Each drive wheel of an indoor tugger needs a tread that grips smooth concrete, leaves the floor unharmed and cannot creep on its hub. The steel hub's rim is 40 mm wide and 134 mm in diameter, with a central rib of 138 mm that is 8 mm wide on top and slopes down over 4 mm on each side; the rim comes primed for bonding. The axle runs 75 mm above the floor at up to 100 rpm, carrying about 330 N and passing 12.1 N m at most. The wheel also swivels about an upright axis 130 mm from its mid-plane, and nothing on it may reach further than 172 mm from that axis. Two per vehicle make 300 a year.

Urethane grips concrete, wears slowly and bonds to primed steel, so the tread is TPU moulded straight onto the hub. A simple two-part mould is enough, as the hub itself forms the inside.

The axle height fixes the outside at 150 mm, which leaves 8 mm of tread, or 6 mm over the rib. The tread fills the rim's full 40 mm. The rib keys it against side forces in bends.

The bond carries the torque. At the rim, 12.1 N m is 181 N over 2π × 67 × 40 = 16,800 mm², or 0.01 MPa.

Both outer edges have a 4 mm radius, so that no sharp lip is left to tear when the wheel scrubs round on the spot. Even a square edge would reach only √(150² + 75²) = 168 mm from the swivel axis, inside the limit.

The part in build123d (millimetres):

```python
"""Tyre."""

from functools import cache
from build123d import *

WHEEL_D = 150
WHEEL_W = 40
TREAD = 8
ADD = Mode.ADD


def outline(plane, corners):
    """A polygon; a third number rounds that corner."""
    with BuildSketch(plane) as sketch:
        Polygon(*[c[:2] for c in corners], align=None)
        for c in corners:
            if len(c) > 2:
                fillet(sketch.vertices().sort_by_distance((c[0], c[1], 0))[0], c[2])
    return sketch.sketch


def turned(profile, mode=ADD):
    """Revolves (radius, z) corners about z."""
    revolve(outline(Plane.XZ, profile), Axis.Z, mode=mode)


def tread_seat():
    """The hub's rim, with a rib that keys the tread."""
    r = WHEEL_D / 2 - TREAD
    return [(r, 0), (r, 12), (r + 2, 16), (r + 2, WHEEL_W - 16), (r, WHEEL_W - 12), (r, WHEEL_W)]


@cache
def make_tyre():
    with BuildPart() as part:
        turned([*tread_seat(), (WHEEL_D / 2, WHEEL_W, 4), (WHEEL_D / 2, 0, 4)])
    return part.part


result = make_tyre()
```
